To spare its servo, a robot's tail folds up to 40 degrees sideways when knocked, and a sprung shoe must hold it straight and bring it back; five a year. The shoe presses on the flat back of a nylon block, 16 mm wide with corners rounded to 0.8, which pivots 3.2 mm ahead of that face and pushes the shoe back by 4.1 mm at full fold. Measured from the same face, the shoe slides in a nylon box 16.7 wide, 10.9 high and 22 deep, and a spring of 8 mm outside diameter, 28 long when free and 4.5 N/mm, stands on a seat at 24; it must press with about 32 N when the tail is straight, and all sliding faces get PTFE grease.

For 32 N the spring must be squeezed by 7 mm, to 21. Its seat lies at 24, so the shoe's head is 3 mm thick. At full fold the force is 11.1 x 4.5 = 50 N.

When the tail starts to fold, the block pushes with one corner, 7.2 mm off centre, and tries to tilt the shoe. At a friction of 0.3 a slide jams if it is guided over less than 2 x 0.3 x 7.2 = 4.3 mm. The shoe is 17.5 long, far above that, and still has 4.5 mm of travel in the box.

It measures 16.4 x 10.6 mm, 0.15 smaller than the box on each side and wider than the block's back. An 8.4 mm bore from behind houses the spring, and the rear edges are chamfered. Sintered PA12 is light, takes the grease and needs no tool.

The model, in CadQuery:

```python
"""Saver shoe. Its face on the block is x = 0, and x runs back into the box."""

import cadquery as cq

EDGE = 0.3  # chamfer of the rear edges
SAVER_PLAY = 0.2
SHOE_W = 16.4
SHOE_H = 10.6
SHOE_L = 17.5
SHOE_T = 3
SAVER_SPRING_D = 8

shoe = (
    cq.Workplane("XY")
    .box(SHOE_L, SHOE_W, SHOE_H, centered=(False, True, True))
    .faces(">X")
    .edges()
    .chamfer(EDGE)
    .faces(">X")
    .workplane(origin=(0, 0, 0))
    .hole(SAVER_SPRING_D + 2 * SAVER_PLAY, SHOE_L - SHOE_T)
)

result = shoe
```
